On the free side of a gear unit a clamping disc turns in the open at 200 rpm. It needs a guard that fingers can't get past. Rental crews take it off at every change of machine, so it must have no loose fasteners to lose, and it will be knocked.

Heights count from the housing's output face. The disc is 72 mm across and reaches 25 mm. Its screw heads reach 29 mm within a 34 mm radius, and the shaft's end 27 mm. In the face is an 80 mm bore, with a groove 82 mm in diameter from 3.8 to 6.4 mm deep. A shaft seal begins 8 mm down. Six M8 holes on a 100 mm circle must stay free. Up to 45 mm of height is available. Dust and splashing water are normal. 4,000 a year.

The guard has to clip on, stand knocks and, since it covers a turning part, come off only with a tool, so it is a one-piece polypropylene moulding with 2 mm walls.

A 79.6 mm lip enters the bore by 6 mm, 2 mm short of the seal. Four tabs, 14 mm wide, carry barbs that stand 0.8 mm beyond the bore and snap into the groove. Slits 2.6 mm wide free each tab over 18 mm. The barb sits 16 mm from the root, so bending by 0.8 mm strains the tab by about 1.5 × 2 × 0.8 / 16² = 0.9 %, which PP takes again and again. The slits are too narrow for a finger. If one tab is knocked in, the others still hold.

If each tab carried a piece of the flange, fingers could press in all four, with about 15 N each, and take the cap off by hand. So a 2 mm gap parts each tab from the flange, whose outer 2 mm run on unbroken past it and rise there as a wall to 12 mm above the face. The wall's ends close onto the cap, so that a squeeze doesn't bend it onto the tab. Only a screwdriver reaches down the gap. It frees the tabs one after another: with one pressed in, the 0.3 mm of play at its neighbours lets the cap rise there by 0.3 × 84 / 44 = 0.6 mm, and the barb comes to rest on the bore.

An 88 mm flange rests on the face and stays inside the M8 holes. The cap is 35 mm high, which leaves 4 mm over the screw heads and about 1.5 mm round the disc. Blades on the mould's core form the slits. Others, on the cavity's side, form the gaps and reach through them to the barbs' square backs, so the mould needs no slides.

The model, in CadQuery:

```python
"""Disc cap. z = 0 is the housing's output face. Four barbed tabs clip into the groove of the bore in that face; with one pressed in, or two opposite ones, the others still hold. A shield in front of each tab keeps fingers off it."""

import cadquery as cq

FACE_Y = 70
CAP_D, CAP_H, CAP_WALL, CAP_FLANGE_D, CAP_FLANGE_T = 80, 35, 2, 88, 2
CAP_GROOVE = (82, 63.6, 2.6)  # in the face's bore: diameter, start, width; the start and FACE_Y count from the housing's middle


def revolved(points):
    """A round piece from its (radius, z) outline."""
    plane = cq.Plane(origin=(0, 0, 0), xDir=(1, 1, 0), normal=(1, -1, 0))  # the seam falls between two tabs
    return cq.Workplane(plane).polyline(points).close().revolve(360, (0, 0), (0, 1))


CAP_LIP_R, CAP_LIP_L, CAP_PLAY = 39.8, 6, 0.3
CAP_BARB_R, CAP_TABS, CAP_TAB_W, CAP_TAB_ROOT, CAP_SLIT = 40.8, 4, 14, 12, 2.6
CAP_CATCH = CAP_GROOVE[1] + CAP_GROOVE[2] - FACE_Y - CAP_PLAY
CAP_OUTSIDE = [(CAP_LIP_R - 0.3, -CAP_LIP_L), (CAP_LIP_R, CAP_CATCH), (CAP_LIP_R, 0), (CAP_FLANGE_D / 2, 0), (CAP_FLANGE_D / 2 - 0.1, CAP_FLANGE_T), (CAP_D / 2 + 0.6, CAP_FLANGE_T),
               (CAP_D / 2, CAP_FLANGE_T + 0.6), (CAP_D / 2 - 0.6, CAP_H - 3), (CAP_D / 2 - 3.6, CAP_H), (0, CAP_H)]
CAP_INSIDE = [(0, CAP_H - CAP_WALL), (CAP_D / 2 - CAP_WALL - 2.4, CAP_H - CAP_WALL), (CAP_D / 2 - CAP_WALL - 0.6, CAP_H - CAP_WALL - 1.8), (CAP_D / 2 - CAP_WALL - 0.1, CAP_TAB_ROOT + 1),
              (CAP_D / 2 - CAP_WALL + 0.2, -CAP_LIP_L)]
CAP_BARB = [(CAP_LIP_R - 1, -CAP_LIP_L), CAP_OUTSIDE[0], (CAP_BARB_R, CAP_CATCH - 0.3), (CAP_BARB_R, CAP_CATCH), (CAP_LIP_R - 1, CAP_CATCH)]
CAP_SHIELD = [(CAP_LIP_R - 1, 1), (CAP_FLANGE_D / 2 - 0.2, 1), (CAP_FLANGE_D / 2 - 0.4, CAP_TAB_ROOT), (CAP_LIP_R - 1, CAP_TAB_ROOT)]
CAP_GAP = [(CAP_LIP_R - 0.1, -1), (CAP_LIP_R + 1.9, -1), (CAP_LIP_R + 2.1, CAP_TAB_ROOT + 6), (CAP_LIP_R - 0.1, CAP_TAB_ROOT + 6)]  # between tab and shield, for a screwdriver; it runs out in the cap's taper
CAP_GAP_W = CAP_TAB_W + 2 * CAP_SLIT


def cap_slits():
    """They free the cap's spring tabs."""
    height = CAP_LIP_L + CAP_TAB_ROOT
    profile = (
        cq.Sketch()
        .push([(side * (CAP_TAB_W + CAP_SLIT) / 2, height / 2 - CAP_LIP_L) for side in (-1, 1)])
        .trapezoid(CAP_SLIT, height, 89)
    )
    pair = (
        cq.Workplane("XZ", origin=(0, -CAP_D / 3, 0))
        .placeSketch(profile)
        .extrude(CAP_D / 6 + 0.5)  # they end in the gap, short of the shield
    )
    slits = pair
    for i in range(1, CAP_TABS):
        slits = slits.union(pair.rotate((0, 0, 0), (0, 0, 1), i * 360 / CAP_TABS))
    return slits


def at_tabs(outline, width):
    """The pieces of a revolved outline that lie at the tabs."""
    tabs = (
        cq.Workplane("XY")
        .polarArray(CAP_LIP_R, 0, 360, CAP_TABS)
        .rect(width, width)
        .extrude(CAP_H, both=True)
    )
    return revolved(outline).intersect(tabs)


result = (
    revolved(CAP_OUTSIDE + CAP_INSIDE)
    .union(at_tabs(CAP_SHIELD, CAP_GAP_W + 2 * CAP_WALL))
    .cut(at_tabs(CAP_GAP, CAP_GAP_W))
    .union(at_tabs(CAP_BARB, CAP_TAB_W - 1))
    .cut(cap_slits())
)
```
